One plate spreads 220 W evenly under four tube blocks at up to 100 °C and closes the bottom of a plastic well against spills. Origin: middle of its top face. The blocks' M2.5 screws reach 4.6 mm down at x ±32.5, y ±3.4 and ±77.6. The well is 131.7 × 163.7 mm inside at its rim, which ends 1.7 mm below the top face and presses on a gasket 4 wide and 3 thick, squeezed by 0.7. Bosses at (±73.5, ±40) meet the plate level with its top and take 3.5 mm screws from below. Pillars, 8.1 mm round, pass at (±74.3, −62) and (±74.3, 75). Underneath go a 110 × 150 heater and M3 threads, entered up to 5 mm: clamp (±60, ±45), cut-out (±12, −7), sensor (0, 12), earth (−55, 78.5). The clamp pushes up with 590 N. Build 1,500 a year.

Even heat calls for a thick, conductive plate, and sealing forbids through holes inside the well. Both lead to 9 mm of 6061 aluminium. The sixteen threaded holes are drilled 7.6 mm deep at full width from either face and leave 1.4 mm of metal, less the drill's point: beyond a 118° tip about 0.8 mm stays in the M2.5 holes and 0.65 mm in the M3 ones, which still closes them. Threads run 6.8 mm, more than any screw needs. The eight upper ones have a 3.5 mm countersink to guide the long block screws.

A step of 131 × 163 mm stands up inside the rim with about 0.35 mm to spare on each side. The land round it is 4 mm lower, so the 3 mm gasket meets the rim with the 0.7 mm squeeze asked for.

The body is 139 mm wide and passes the pillars with about 0.75 mm. Only at the four screws do rounded ears reach out under the bosses, with 4 mm holes.

Both faces are milled flat. Anodising covers the wet side; threads and underside are masked for earth and heater.

CAD program (CadQuery, mm):

```python
"""Heating plate. Its top lies on z = 0, and stands up into the plastic well inside a rebate for the gasket."""

import cadquery as cq


def pairs(*spots):
    """Each spot and its mirror image across the middle."""
    return [(side * x, y) for x, y in spots for side in (-1, 1)]


BLOCK_W = 65
BLOCK_L = 81
BLOCK_SCREW_Y = 37.1
BLOCKS = pairs((BLOCK_W / 2, -BLOCK_L / 2), (BLOCK_W / 2, BLOCK_L / 2))
BLOCK_SCREWS = [(x, y + side * BLOCK_SCREW_Y) for x, y in BLOCKS for side in (-1, 1)]
BAY_W, BAY_L = 2 * BLOCK_W + 1, 2 * BLOCK_L + 1
PLATE_W, PLATE_L, PLATE_T, EAR_R, POST_X = 139, 171, 9, 5, 73.5
PLATE_SCREWS = pairs((POST_X, -40), (POST_X, 40))
REBATE_W, REBATE_H = 5, 4
CLAMP_SCREWS = pairs((60, -45), (60, 45))
CUTOUT_Y, CUTOUT_PITCH, SENSOR, PLATE_EARTH = -7, 24, (0, 12), (-55, 78.5)
CUTOUT_SCREWS = pairs((CUTOUT_PITCH / 2, CUTOUT_Y))
UNDER_SCREWS = CLAMP_SCREWS + CUTOUT_SCREWS + [SENSOR, PLATE_EARTH]
TAP_DEPTH, DRILL_DEPTH, SINK_D = 6.8, 7.6, 3.5


def rounded_block(width, length, radius, depth):
    return cq.Workplane("XY").rect(width, length).extrude(-depth).edges("|Z").fillet(radius)


def bay_frame(width, depth):
    outer = rounded_block(BAY_W + 2 * width, BAY_L + 2 * width, 1.5 + width, depth)
    return outer.cut(rounded_block(BAY_W, BAY_L, 1.5, depth))


ears = (
    cq.Workplane("XY")
    .pushPoints([(0, y) for _, y in PLATE_SCREWS[::2]])
    .slot2D(2 * POST_X + 2 * EAR_R, 2 * EAR_R)
    .extrude(-PLATE_T)
)
plate = (
    rounded_block(PLATE_W, PLATE_L, 3, PLATE_T)
    .union(ears)
    .edges("|Z")
    .filter(lambda e: abs(abs(e.Center().x) - PLATE_W / 2) < 0.01 and abs(e.Center().y) < PLATE_L / 2 - 5)
    .fillet(3.5)
    .cut(bay_frame(REBATE_W, REBATE_H))
    .cut(cq.Workplane("XY").pushPoints(PLATE_SCREWS).circle(2).extrude(-PLATE_T))
)

plate = (
    plate.copyWorkplane(cq.Workplane("XY"))
    .pushPoints(BLOCK_SCREWS)
    .cskHole(2.5, SINK_D, 90, depth=TAP_DEPTH)
    .pushPoints(BLOCK_SCREWS)
    .hole(2.05, depth=DRILL_DEPTH)
)

plate = (
    plate.copyWorkplane(cq.Workplane("XY", origin=(0, 0, -PLATE_T)))
    .pushPoints(UNDER_SCREWS)
    .circle(3 / 2)
    .cutBlind(TAP_DEPTH)
    .pushPoints(UNDER_SCREWS)
    .circle(2.5 / 2)
    .cutBlind(DRILL_DEPTH)
)

result = plate
```
